- One of two poles that spread a fabric sheet beside an orchard vehicle.
- Distances run from the pivot on which the pole tilts.
- A plastic socket with a 25.3 mm bore holds it from 35 to 112 mm, for good.
- A fabric sleeve slides over it and lies between 116 and 465 mm.
- The tip is at 680 mm, where a hand tilts the sheet, and takes a push-on cap for 25 mm tube.
- Branches push it sideways with up to 165 N at the tip; it must not stay bent.
- Wet fruit, sun and rain.
- 20 a year.

The socket bore leaves 0.15 mm all round a stock 25 mm tube, enough for glue. What remains to choose is metal and wall.

A side push of 165 N at the tip bends the pole most at the socket's mouth: 165 × 568 mm = 94 N m. A 1.5 mm wall turns that into about 153 MPa, well below the yield of 6061-T6, so the pole springs back.

The tube is sawn to 645 mm. It has no holes: glue, sleeve and cap all hold on the plain surface, and a hole near the mouth would weaken it where it is loaded most.

The model, in CadQuery:

```python
"""Pole."""

import cadquery as cq

POLE_D = 25
POLE_WALL = 1.5
POLE_FROM = 35
POLE_TO = 680

result = (
    cq.Workplane("XY", origin=(0, 0, POLE_FROM))
    .circle(POLE_D / 2)
    .circle(POLE_D / 2 - POLE_WALL)
    .extrude(POLE_TO - POLE_FROM)
)
```
